The tail of a toy drone needs a door that the owner opens by hand, without tools, to change the battery. Datum: the hinge axis, with y toward the tail and z up.

The opening is 26.2 mm wide. It starts at y 0.4 in the belly, z -5.2, and runs up the tail to an edge at z 17.6. The tail wall goes on above that edge, its inner face at about y 13.2 there and leaning outward. Open seats for 2 mm hinge pins lie outside the opening, at 13.1 to 15.3 mm from the middle. The battery tray, fitted after the door, closes them.

The battery, 25 mm wide, lies between z 1.1 and 10.1, and foam pushes it toward the door. Its last 4 mm, which end at y 2.3, are only 23.4 mm wide and lie between z 2 and 9.2. Two fixed noses, more than 11 mm from the middle, offer stop faces at y 9.1, z 11.5 to 12.5.

The outside continues the body, surface supplied. It must swing 100 degrees. 100,000 a year.

Door, hinge and latch can be one moulding if the plastic springs back, so I use ABS. It is moulded along y, and nothing undercuts that direction.

The skin is 1.1 mm thick, 25.8 mm wide, and follows the supplied surface. Two arms carry the 2 mm pins, which end 15.1 mm from the middle, inside their seats.

The latch is a hairpin, 12 mm wide with legs 1.2 mm thick. Its lower leg grows from the door, and the upper one runs back to a finger tab. Both legs share the bend, which a single short tongue would have to take alone. A catch 6 mm wide stands 1.2 mm above the opening's edge, behind the tail wall. Its 25 degree ramp lets the door snap shut, and pressing the tab frees it.

Two ribs stop 0.05 mm from the battery's end and hold it against the foam. Two more meet the noses, which stop the door on its way in. The foam then pushes it back until the catch meets the tail wall, about 0.2 mm further out, so the latch sets the shut position. The top of the skin then stands as far proud of the body, which is the play that the catch needs to snap in.

The part in FreeCAD (millimetres):

```python
"""Battery door, placed as in the drone: the hinge axis lies at y 35.2, z 72.65, with y toward the tail and z up."""

import math
import FreeCAD as App
import Part
from FreeCAD import Vector

ARM = 110  # centre to rotor
SEAM = 99
BELLY = 67.5
TRAY_WALL = 1
PLAY = 0.2  # between mouldings
POD_TOP = 107
POD_BOTTOM = 83.5
RIDGE_STEP = 10
RIDGE = [(118.6, 60), (118.4, 60.5), (117.8, 62.5), (116.6, 67), (114.8, 72), (112.8, 76.3), (110.8, 79), (108.6, 81.6), (106.4, 85.4), (105.3, 84.3), (POD_TOP, POD_BOTTOM), (POD_TOP, POD_BOTTOM)]
RIBS = [
    (0, 36, 36, 22.6, 22.6, 0.54, 0.59, 0.63),
    (2, 41.3, 29.5, 26.5, 18.9, 0.54, 0.6, 0.63),
    (9, 46, 22.4, 31.5, 16, 0.54, 0.68, 0.51),
    (24, 51, 17, 39, 14.2, 0.54, 0.74, 0.34),
    (42, 58, 14.2, 49, 13, 0.54, 0.7, 0.38),
    (58, 66, 12.4, 61.5, 12, 0.55, 0.64, 0.64),
    (72, 75, 11.3, 74, 11.3, 0.58, 0.72, 0.72),
    (83, 83, 10.8, 83, 10.8, 0.63, 0.78, 0.78),
    (91, 91, 10.8, 91, 10.8, 0.65, 0.83, 0.83),
    (96.5, 96.5, 11.6, 96.5, 11.6, 0.6, 0.87, 0.87),
    (101, 101, 14.8, 101, 14.8, 0.56, 0.91, 0.91),
    (105.5, 105.5, 16.6, 105.5, 16.6, 0.55, 0.93, 0.93),
    (ARM, ARM, 17.2, ARM, 17.2, 0.55, 0.93, 0.93),
]
SKIN_DRAFT = 1.5
RIB_STEPS = 10
CELL = (25, 52, 9)
CELL_Y = -14.5
TRAY_Z = 73.75
TRAY_ROOF = TRAY_Z + CELL[2] + 1.4  # leaves 1.4 over the battery
TRAY_TOP = TRAY_ROOF + TRAY_WALL
DOOR_STOP = (11, 39.5, 44.3)  # the two noses of the tray on which the door shuts: inner edge, start, face
PIN_D = 2
HINGE = (35.2, TRAY_Z - (PIN_D + PLAY) / 2)
DOOR_HALF = 12.9
PIN_END = DOOR_HALF + 2.2
DOOR_WALL = 1.1
DOOR_ARM = 3.4
DOOR_Y, DOOR_TOP = 36.5, 89.8
DOOR_RIB_X = DOOR_HALF - DOOR_ARM
LINTEL = DOOR_TOP + 0.4
LATCH_HALF, LATCH_T = 6, 1.2  # a hairpin spring, whose upper leg is pressed down to open
LATCH_BEND, LATCH_R = (39, 87.55), 2.35
LATCH_END = 53
CATCH_FACE, CATCH_HALF, CATCH_DEPTH = 48.15, 3, 1.2
LATCH_RAMP = 25


def slope(angle):
    return math.tan(math.radians(angle))


def pad(x0, x1, z0, z1, y0, y1, draft):
    """A rib, pad or pocket with that outline at y0; it widens by the draft toward y1."""
    x0, x1 = sorted((x0, x1))
    (front, a), (back, b) = sorted([(y0, 0), (y1, abs(y1 - y0) * slope(draft))])
    return Part.makeWedge(x0 - a, front, z0 - a, z0 - b, x0 - b, x1 + a, back, z1 + a, z1 + b, x1 + b)


def side_profile(corners, x0, x1):
    """A polygon of (y, z) corners, extruded from x0 to x1."""
    points = [Vector(x0, y, z) for y, z in corners]
    return Part.Face(Part.makePolygon(points + points[:1])).extrude(Vector(x1 - x0, 0, 0))


def fair(rows, u):
    """The row at any place u, on the cubic spline that the rows control; the first and the last row only set its end slopes."""
    k = min(max(int(u), 0), len(rows) - 4)
    t = u - k
    weights = ((1 - t) ** 3, 3 * t ** 3 - 6 * t * t + 4, -3 * t ** 3 + 3 * t * t + 3 * t + 1, t ** 3)
    return [sum(w * v for w, v in zip(weights, column)) / 6 for column in zip(*rows[k:k + 4])]


def ridge_z(along):
    return fair([RIDGE[1], *RIDGE, RIDGE[-2]], along / RIDGE_STEP)[1]


def skin_at(u, t, hand):
    """A point of the skin below the seam: u counts the ribs, t runs from the seam to the ridge; hand is 1 on the nose side, -1 on the flank."""
    first, last = RIBS[1], RIBS[-2]
    before = (-first[0], first[2], first[1], first[4], first[3], *first[5:])
    after = (2 * ARM - last[0], 2 * ARM - last[1], last[2], 2 * ARM - last[3], *last[4:])
    rib = fair([before, *RIBS, after], u)
    full = rib[6 if hand > 0 else 7]
    ridge = Vector(rib[0], 0, SEAM)
    out = Vector(rib[2 - hand], hand * rib[3 - hand], SEAM) - ridge
    high = ridge_z(rib[0]) - SEAM
    shoulder = high + (ridge_z(rib[0] + 0.5) - ridge_z(rib[0] - 0.5)) * out.x * full
    poles = ((1, 0), (1 - slope(SKIN_DRAFT) * abs(shoulder) * full / abs(out.y), full * shoulder), (full, shoulder), (0, high))
    weights = ((1 - t) ** 3, 3 * t * (1 - t) ** 2, 3 * t * t * (1 - t), t ** 3)
    across, up = (sum(w * pole[k] for w, pole in zip(weights, poles)) for k in (0, 1))
    return ridge + out * across + Vector(0, 0, up)


def under_skin(u, t, hand, depth):
    """The point that lies depth under the skin."""
    along = skin_at(u + 0.01, t, hand) - skin_at(u - 0.01, t, hand)
    normal = along.cross(skin_at(u, t + 0.001, hand) - skin_at(u, t - 0.001, hand)) * hand
    if u == 0:
        mirror_normal = Vector(1, -hand, 0).normalize()
        normal = normal - mirror_normal * normal.dot(mirror_normal)
    normal = Vector(normal.x * (u < len(RIBS) - 1) * (u > 0 or t < 1), normal.y * (t < 1), normal.z * (t > 0))
    return skin_at(u, t, hand) - normal.normalize() * depth


def rib_edge(u, hand, depth):
    steps = [k / RIB_STEPS for k in range(RIB_STEPS + 1)]
    curve = Part.BSplineCurve()
    curve.interpolate(Points=[under_skin(u, t, hand, depth) for t in steps], Parameters=steps)
    return curve.toShape()


def hull(depth=0):
    """The room over the lower skin around the door, or the room that lies depth under the skin."""
    places = [k / 2 for k in range(2 * len(RIBS) - 1)]
    arm = Part.makeLoft([Part.Wire([rib_edge(u, 1, depth), rib_edge(u, -1, depth)]) for u in places], False, False, False, 8)
    skin = max(arm.Faces, key=lambda face: face.CenterOfMass.y)
    skin = skin.rotated(Vector(0, 0, 0), Vector(0, 0, 1), 45).translated(Vector(-0.005, 0, 0))  # reaches just past the middle plane
    half = skin.extrude(Vector(0, 0, SEAM)).common(Part.makeBox(20, 30, 30, Vector(0, 30, 65)))
    return half.fuse(half.mirror(Vector(0, 0, 0), Vector(1, 0, 0))).removeSplitter()


def latch_loop(r, end, lean, half=LATCH_HALF):
    """The outside or the slot of the hairpin: a half round of radius r, whose sides open toward the tail by lean."""
    y, z = LATCH_BEND
    x = -half - 1
    wide = r + (end - y) * slope(lean)
    bend = Part.Arc(Vector(x, y, z + r), Vector(x, y - r, z), Vector(x, y, z - r)).toShape()
    legs = Part.makePolygon([Vector(x, y, z - r), Vector(x, end, z - wide), Vector(x, end, z + wide), Vector(x, y, z + r)])
    loop = Part.Face(Part.Wire([bend, *legs.Edges])).extrude(Vector(-2 * x, 0, 0))
    return loop.common(pad(-half, half, z - 5, z + 5, end, y - r - 1, -0.6))


y, z = HINGE
top, face = LATCH_BEND[1] + LATCH_R, CATCH_FACE
tip, slot_r = LINTEL + CATCH_DEPTH, LATCH_R - LATCH_T - 0.1

ribs = []
for hand in (1, -1):
    ribs.append(pad(hand * (DOOR_RIB_X - DOOR_WALL / 2), hand * (DOOR_RIB_X + DOOR_WALL / 2), BELLY, TRAY_Z + CELL[2] / 2, CELL_Y + CELL[1] + 0.05, y + 20, 0.6))  # bears on the end of the cell
    ribs.append(pad(hand * DOOR_STOP[0], hand * (DOOR_HALF + 1), TRAY_ROOF - PLAY, TRAY_TOP + PLAY, DOOR_STOP[2], y + 20, 0.6))  # shuts on the tray's nose

latch = latch_loop(LATCH_R - 0.1, face, 0.6).multiFuse([
    pad(-LATCH_HALF, LATCH_HALF, top - LATCH_T, top, face, LATCH_END, -0.6),  # finger tab
    side_profile([(face, top - 0.5), (face, tip), (face - 0.5, tip), (face - 0.5 - (tip - top + 0.5) / slope(LATCH_RAMP), top - 0.5)], -CATCH_HALF, CATCH_HALF),  # catch, behind the lintel
]).removeSplitter()

door = Part.makeBox(2 * DOOR_HALF, y + 20 - DOOR_Y, DOOR_TOP - BELLY, Vector(-DOOR_HALF, DOOR_Y, BELLY))
latch_floor = LATCH_BEND[1] - LATCH_R + LATCH_T
door = door.cut(Part.makeBox(2 * LATCH_HALF + 1.2, y + 20 - DOOR_Y, DOOR_TOP - latch_floor, Vector(-LATCH_HALF - 0.6, DOOR_Y, latch_floor)))
door = door.common(hull())
door = door.cut(hull(DOOR_WALL).cut(ribs))
latch_room = hull(DOOR_WALL / 2).fuse(Part.makeBox(2 * DOOR_HALF, 30, 10, Vector(-DOOR_HALF, y, LATCH_BEND[1])))
door = door.fuse(latch.common(latch_room)).removeSplitter()
door = door.cut(latch_loop(slot_r, LATCH_END + 1, 0.6, LATCH_HALF + 0.6))

hinges = []
for hand in (1, -1):
    hinges.append(side_profile([(y, z - PIN_D / 2 - 0.05), (DOOR_Y + 0.5, z - PIN_D / 2 - 0.1), (DOOR_Y + 3.2, z + 1.8), (y, z + PIN_D / 2 + 0.05)], hand * DOOR_RIB_X, hand * DOOR_HALF))
    hinges.append(Part.makeCylinder(PIN_D / 2, PIN_END - DOOR_RIB_X, Vector(hand * DOOR_RIB_X, y, z), Vector(hand, 0, 0)))
door = door.multiFuse(hinges).removeSplitter()

result = door
Part.show(result)
```
